We need the frame of a small tracked classroom robot, 2,000 a year, for dry rooms. Datum: floor z = 0, x from the middle, y from midway between the axles, front negative.

Two gearmotors, 33 mm across and 33.2 long, lie end to end across the rear. Their shafts are at y 59.5, z 31.2. Each outer face has a 12 mm boss, 1.5 high, round the shaft, and two M3 threads at z 24.2, 13.5 either side of it. M5 idler bolts sit at y -59.5, z 31.2, adjustable 3 mm each way. The tracks begin at x 51.

A 69 x 53 controller and an 86 x 43 cell box are taped on top. Two upright 14 x 31 sensor boards are taped in front at x 30.5 each side, lower ends at z 17.5. Leads pass down through two grommets for 5 mm holes. In a jam, 14 N pulls an idler fore and aft at x 66.5.

Deck, sides and front can all come from one flat blank, so I laser-cut 1.52 mm aluminium 5052, fold it three times and powder coat it. No tool is needed.

The width follows from the motors: 2 x 33.2 = 66.4 mm, and a 72 mm body leaves 69 inside. The rear cheeks have 12.6 mm slots open at the bottom, so a motor slides up with its boss in the slot and takes two screws. The idler slots allow 3.5 mm each way.

The idler's pull acts 30.5 mm outside the cheek and twists it. Beside the slot 28.5 mm of width is left: 3 x 14 x 30.5 / (28.5 x 1.52²) = 19 MPa, far below yield. Between the cheeks I keep a 9 mm lip to stiffen the deck.

The front bend stops 1 mm short of the side bends' start, and the front plate widens only below it, so its wings fold freely. The sensors stand outside the plate's two 14.5 mm holes. The deck's slots and its 12 mm hole all lie toward the front, so it is whole under the cell box.

CAD program (build123d, mm):

```python
"""Body."""

import math
from build123d import *

PITCH = 8.5
TEETH = 20
RUN_LINKS = 14  # in each straight run
GROUSER_H = 4
PITCH_R = PITCH / 2 / math.sin(math.pi / TEETH)
AXLE_Z = PITCH_R + GROUSER_H
AXLE_Y = RUN_LINKS * PITCH / 2  # sprockets behind the middle, idlers ahead of it
SHEET, BEND_R = 1.52, 1.52
BODY_W = 72
DECK_Z, SKIRT_Z = 54, 12.5
FRONT_Y, REAR_Y = -75.5, 80
CHEEKS = ((-71, -30), (27, REAR_Y))
CHEEK_R, CORNER_R = 6, 2
FLANGE_DROP, FLANGE_R = 9, 4  # the side runs on between the cheeks as a lip, which stiffens the deck
RELIEF_DEEP = 1  # frees the front plate's wings from its bend
EYE_D, EYE_X, EYE_Z = 14.5, 11.5, 35.5  # the two holes of the front plate
DECK_HOLE_D, DECK_HOLE_Y = 12, -44
SLOT_W, SLOT_L, SLOT_X, SLOT_Y = 3, 34, (12, 26), -47.5  # behind them the deck is whole, where it carries motors and cells
SMALL_HOLE_D, SMALL_HOLE_X, SMALL_HOLE_Y = 3.4, 19.5, -40
LEAD_WAYS = ((SMALL_HOLE_X, -62), (SMALL_HOLE_X, SMALL_HOLE_Y))  # where the right motor's leads go through the deck
GROMMET_HOLE = 5
TAKE_UP, AXLE_HOLE = 7, 5.5  # the idler's slot sets the slack
M3_CLEAR, BOSS_PLAY = 3.6, 0.6  # with room for the cut and the powder coat
SHAFT_OFF = 7  # output shaft above the motor's middle
MOTOR_BOSS_D = 12
MOTOR_SCREW_PITCH = 27
MOTOR_Z = AXLE_Z - SHAFT_OFF
CUT = Mode.SUBTRACT
BEND_OUT = BEND_R + SHEET
DECK_FLAT = BODY_W / 2 - BEND_OUT  # half the deck's width between the side bends
NOSE_HALF = DECK_FLAT - RELIEF_DEEP  # half the length of the front bend
SIDE_START = CHEEKS[0][0]
WING_DROP = BEND_OUT + RELIEF_DEEP  # below the deck, where the front plate takes its full width


def deck_openings():
    with BuildSketch() as openings:
        with Locations((0, DECK_HOLE_Y)):
            Circle(DECK_HOLE_D / 2)
        with Locations(*[(side * x, SLOT_Y) for side in (-1, 1) for x in SLOT_X]):
            SlotOverall(SLOT_L, SLOT_W, rotation=90)
        with Locations((-SMALL_HOLE_X, SMALL_HOLE_Y)):
            Circle(SMALL_HOLE_D / 2)
        with Locations(*LEAD_WAYS):
            Circle(GROMMET_HOLE / 2)
    return openings.sketch


def deck_outline():
    with BuildSketch() as deck:
        with Locations((0, FRONT_Y + BEND_OUT)):
            Rectangle(2 * NOSE_HALF, SIDE_START - FRONT_Y - BEND_OUT, align=(Align.CENTER, Align.MIN))
        with Locations((0, SIDE_START)):
            Rectangle(2 * DECK_FLAT, REAR_Y - SIDE_START, align=(Align.CENTER, Align.MIN))
        add(deck_openings(), mode=CUT)
    return deck.sketch


def side_outline():
    """One side below its bend, in y and z: two cheeks and the lip between them."""
    with BuildSketch() as cheeks:
        for start, end in CHEEKS:
            with Locations((start, SKIRT_Z)):
                Rectangle(end - start, DECK_Z - BEND_OUT - SKIRT_Z, align=Align.MIN)
        with Locations((SIDE_START, DECK_Z - FLANGE_DROP)):
            Rectangle(REAR_Y - SIDE_START, FLANGE_DROP - BEND_OUT, align=Align.MIN)
        fillet([v for v in cheeks.vertices() if abs(v.Y - DECK_Z + FLANGE_DROP) < 0.01 and SIDE_START < v.X < REAR_Y], FLANGE_R)
        fillet(cheeks.vertices().group_by(Axis.Y)[0].sort_by(Axis.X)[1:], CHEEK_R)
        fillet(cheeks.vertices().group_by(Axis.Y)[0].sort_by(Axis.X)[0], CORNER_R)
        with Locations((-AXLE_Y, AXLE_Z)):
            SlotCenterToCenter(TAKE_UP, AXLE_HOLE, mode=CUT)
        with Locations((AXLE_Y, SKIRT_Z)):  # the motor's boss slides in from below
            SlotCenterToCenter(2 * (AXLE_Z - SKIRT_Z), MOTOR_BOSS_D + BOSS_PLAY, rotation=90, mode=CUT)
        fillet([v for v in cheeks.vertices().group_by(Axis.Y)[0] if abs(v.X - AXLE_Y) < MOTOR_BOSS_D * 0.6], CORNER_R)
        with Locations((AXLE_Y, MOTOR_Z)):
            with GridLocations(MOTOR_SCREW_PITCH, 0, 2, 1):
                Circle(M3_CLEAR / 2, mode=CUT)
    return cheeks.sketch


def front_outline():
    """The front plate below its bend, in x and z."""
    with BuildSketch() as plate:
        with Locations((0, SKIRT_Z)):
            RectangleRounded(BODY_W, DECK_Z - WING_DROP - SKIRT_Z, CORNER_R, align=(Align.CENTER, Align.MIN))
        with Locations((0, DECK_Z - BEND_OUT)):
            Rectangle(2 * NOSE_HALF, 2 * RELIEF_DEEP, align=(Align.CENTER, Align.MAX))
        with Locations((-EYE_X, EYE_Z), (EYE_X, EYE_Z)):
            Circle(EYE_D / 2, mode=CUT)
    return plate.sketch


def bend_section(centre, side):
    with BuildSketch() as section:
        with Locations(centre):
            Circle(BEND_OUT)
            Circle(BEND_R, mode=CUT)
            Rectangle(BEND_OUT, BEND_OUT, align=(Align.MIN if side > 0 else Align.MAX, Align.MIN), mode=Mode.INTERSECT)
    return section.sketch


with BuildPart() as body:
    extrude(Plane.XY.offset(DECK_Z) * deck_outline(), amount=SHEET, dir=(0, 0, -1))
    for side in (-1, 1):
        extrude(Plane.XZ.offset(-SIDE_START) * bend_section((side * DECK_FLAT, DECK_Z - BEND_OUT), side), amount=REAR_Y - SIDE_START, dir=(0, 1, 0))
        extrude(Plane.YZ.offset(side * BODY_W / 2) * side_outline(), amount=SHEET, dir=(-side, 0, 0))
    extrude(Plane.YZ * bend_section((FRONT_Y + BEND_OUT, DECK_Z - BEND_OUT), -1), amount=NOSE_HALF, both=True)
    extrude(Plane.XZ.offset(-FRONT_Y) * front_outline(), amount=SHEET, dir=(0, 1, 0))

result = body.part
```
